Two of these hold a fuel tank down on a steel belly pan, under the engine.

Heights count from the pan's floor, widths from the tank's middle. The tank is 400 wide and its lid's top is at 306. Rubber pads, 40 × 25 and 5 thick, go between: two on the lid near its edges, to be squeezed to 4, and one on each side, to fit snugly. The pan has a hole for an M8 bolt at 236 on either side. Chassis rails begin at 210 on each side, from 265 to 345 high. The engine's sump hangs down to 330.

Tank and fuel weigh 67 kg; jolts may lift them with 1 g. The place is wet and salty. We need 200 a year.

Only 10 mm lies between tank and rail, and 5 of it is pad. That calls for a thin, formed strap: 3 mm steel leaves 2 mm to the rail. Its top reaches 313 mm, 17 below the sump.

It is one strip of S235, 40 mm wide like the pads, laser cut and folded four times into a hat. Inside it measures 410 mm across, for 5 mm pads at the sides, and 310 high, which squeezes the lid pads to 4. Bolting the feet down to the pan therefore sets the squeeze without any adjustment.

A 1 g jolt lifts with 660 N, or 165 N a leg. The weakest place is the foot, between the leg and the nut's edge 23 mm away: 165 × 23 / 60 = 63 MPa. S235 yields at 235 MPa, which leaves 172 for the pads' squeeze, or 450 N a pad. Solid rubber of 60 Shore A takes 800 N or more to reach 4 mm, so the strap would give first. The pads must therefore be firm cellular rubber: at about 0.1 MPa it takes 100 N a pad, which adds 38 MPa in the foot. Zinc plating follows folding, so the bends are covered too.

The part in CadQuery (millimetres):

```python
"""Tank strap. Heights count from the chassis's datum: the pan's floor is at z = -430."""

import cadquery as cq

TANK_X = 200
TANK_LOW = -425
TANK_TOP = -129
PAN_T = 3
MAT_T = 5
STRAP_X = 236
TANK_PAD, PAD_SQUEEZE = (40, 25), 1
RACK_T = 5


def both(*points):
    """The points, and their mirror images across x = 0 in the opposite order: a symmetric outline."""
    return [*points, *[(-p[0], *p[1:]) for p in reversed(points)]]


PAN_FLOOR, PAD_GAP = TANK_LOW - MAT_T, MAT_T - PAD_SQUEEZE
LID_TOP = TANK_TOP + RACK_T

x, top = TANK_X + MAT_T, LID_TOP + PAD_GAP
inner = both((STRAP_X + 20, PAN_FLOOR), (x, PAN_FLOOR), (x, top))
outer = both((STRAP_X + 20, PAN_FLOOR + PAN_T), (x + PAN_T, PAN_FLOOR + PAN_T), (x + PAN_T, top + PAN_T))

strap = (
    cq.Workplane("XZ")
    .polyline(inner + outer[::-1])
    .close()
    .extrude(TANK_PAD[0] / 2, both=True)
    # inside of the folds, then outside
    .edges("|Y and (not (<Z or >Z or <X or >X))")
    .fillet(PAN_T)
    .edges("|Y and (<Z or >Z) and (not (<X or >X))")
    .fillet(2 * PAN_T)
)

holes = (
    cq.Workplane("XY", origin=(0, 0, PAN_FLOOR))
    .pushPoints(both((STRAP_X, 0)))
    .circle(9 / 2)
    .extrude(PAN_T)
)

result = strap.cut(holes)
```
